- Hood over the rocker lever at the shoulder of a support vest. It keeps sleeves and dirt out and is what people see. It carries no working load, only knocks.
- Datum: hinge axis; x along the arm rod, y up, z along the axis.
- Lever cheeks: outer faces at z = ±14.8. Their upper edge rises from y = 38 at x = -58 to y = 42.6 at x = 76. Round the hinge axis a hub 15 mm across stands out of each cheek, to z = ±17.5.
- The arm rod leaves at the +x end, y = 20 to 36.
- The tail slopes 18° up toward -x. Pins 6 mm thick slide along its centre line, 28 to 56 mm from the axis, and carry setting rings 15.5 mm across, at z = ±20.6 to ±23.4, that must stay visible.
- A 10 mm bearing sits on the tail's end, 75.5 to 79.5 mm out. A knob 15 mm across, which starts 78.4 mm out, is pressed on after the hood is fitted.
- One 2.9 mm thread-forming screw comes up from below at x = -6.5; there the lever has a 7.2 mm hole in its top wall and, below it, a seat for the hood at y = 26.
- 4,000 a year, no side cores.

Knocks and appearance call for PC-ABS, moulded with a 1.8 mm wall. The hood is open below and at the rod's end, so it draws straight off its core.

It is 34.6 mm wide and stands 0.4 to 0.7 mm off each cheek along its lower edges; its draft leaves 0.3 mm a side under the roof. If the two lever halves and the hood are each 0.1 mm out, they take up 0.3 mm of the 0.6 mm there is in all. A hood 34.2 mm wide would have only 0.2 mm in all there, and would bind. The roof rests on the cheeks' upper edges. One boss, 6.4 mm across, hangs from the roof down to y = 26, where the screw pulls the hood down. No fastener shows from above.

Along the tail the side edges rise to nearly 10 mm above the centre line. That clears the sliding pins and leaves the setting rings in view. The end wall has an 11.2 mm slot, open at the bottom, so the hood can be lowered over the bearing. The knob must be off for this, and to lift the hood again: it is wider than the slot and stands 0.4 mm off the end wall. The upper edges are bevelled, which leaves 1.5 mm of wall behind the bevels.

CAD program (CadQuery, mm):

```python
"""Lever cap. The grey hood over the lever; a screw from below draws it down, and is reached between the cheeks."""

from math import cos, hypot, radians, sin, tan
import cadquery as cq

TAIL_ANGLE = 18
CHEEK_IN = 12
CHEEK_T = 2.8
CAP_WALL, CAP_CHAMFER = 1.8, 1.5
CAP_HALF = CHEEK_IN + CHEEK_T + 0.7 + CAP_WALL  # 0.7 off each cheek at the hinge's height, of which the draft leaves 0.3 under the roof
CAP_TAIL_EDGE = [(78, -3.5), (66.8, -3.5), (64.2, 9.6), (27.6, 9.8), (24.3, 0.8), (12, 0.8)]
CAP_ROD_EDGE, CAP_TAIL_CORNER = [(10, 15), (70, 21), (78, 44.5), (-58, 40)], (78, 10.6)
CAP_SCREW_X = -6.5
CAP_BOSS_Y = 26
THRUST_D = 10
PILOT_D = 2.4
BOSS_D = 6.2


def polar(radius, angle):
    return radius * cos(radians(angle)), radius * sin(radians(angle))


def on_tail(u, v):
    """A point of the lever's tail, in the lever's coordinates."""
    (ux, uy), (vx, vy) = polar(u, 180 - TAIL_ANGLE), polar(v, 90 - TAIL_ANGLE)
    return ux + vx, uy + vy


def inset(points, by):
    """An anticlockwise polygon with its edges moved inward, each by its own distance."""
    lines = []
    for (x0, y0), (x1, y1), d in zip(points, points[1:] + points[:1], by):
        length = hypot(x1 - x0, y1 - y0)
        nx, ny = (y0 - y1) / length, (x1 - x0) / length
        lines.append((nx, ny, nx * x0 + ny * y0 + d))
    return [((c * e - b * f) / (a * e - b * d), (a * f - c * d) / (a * e - b * d)) for (a, b, c), (d, e, f) in zip(lines[-1:] + lines, lines)]


def drafted(*levels):
    """A solid with flat, sloping sides through polygons, given as (height, points)."""
    wires = [cq.Wire.makePolygon([cq.Vector(x, y, z) for x, y in points], close=True) for z, points in levels]
    return cq.Workplane(obj=cq.Solid.makeLoft(wires, True))


def cheeks(half):
    """The width of the cap, half to each side at the hinge's height and narrower by its draft toward the roof."""
    return (
        cq.Workplane("YZ")
        .polyline([(0, -half), (45, 0.42 - half), (45, half - 0.42), (0, half)])
        .close()
        .extrude(90, both=True)
    )


def peg(x, d, y0, y1, draft=0.6):
    """A boss or core pin: d across at y0, and narrower by its draft toward y1."""
    length = abs(y1 - y0)
    direction = cq.Vector(0, 1 if y1 > y0 else -1, 0)
    return cq.Workplane(obj=cq.Solid.makeCone(d / 2, d / 2 - length * tan(radians(draft)), length, cq.Vector(x, y0, 0), direction))


CAP_OUTLINE = [on_tail(*p) for p in CAP_TAIL_EDGE] + CAP_ROD_EDGE + [on_tail(*CAP_TAIL_CORNER)]
CAP_OPEN_EDGES = 8


def cap_room():
    """The inside of the lever cap, running out past its open edges."""
    outline = inset(CAP_OUTLINE, [-1.5] * CAP_OPEN_EDGES + [CAP_WALL] * 3)
    return cq.Workplane("XY").polyline(outline).close().extrude(20, both=True).intersect(cheeks(CAP_HALF - CAP_WALL))


def cap_skin():
    bevelled = inset(CAP_OUTLINE, [0] * CAP_OPEN_EDGES + [CAP_CHAMFER + 0.4] * 3)
    shoulder = CAP_HALF - CAP_CHAMFER - 0.4
    return drafted(
        (-CAP_HALF, bevelled), (-shoulder, CAP_OUTLINE), (shoulder, CAP_OUTLINE), (CAP_HALF, bevelled)
    ).intersect(cheeks(CAP_HALF))


collar = on_tail(CAP_TAIL_EDGE[0][0] - 1, 0)
collar_slot = (
    cq.Workplane("YZ", origin=(collar[0] - 5, collar[1] - 4.5, 0))
    .slot2D(10 + THRUST_D + 1.2, THRUST_D + 1.2)
    .extrude(10)
)

result = (
    cap_skin()
    .cut(cap_room())
    .union(peg(CAP_SCREW_X, BOSS_D + 0.2, 41, CAP_BOSS_Y))
    .cut(peg(CAP_SCREW_X, PILOT_D, CAP_BOSS_Y, 39.5))
    .cut(collar_slot)
)
```
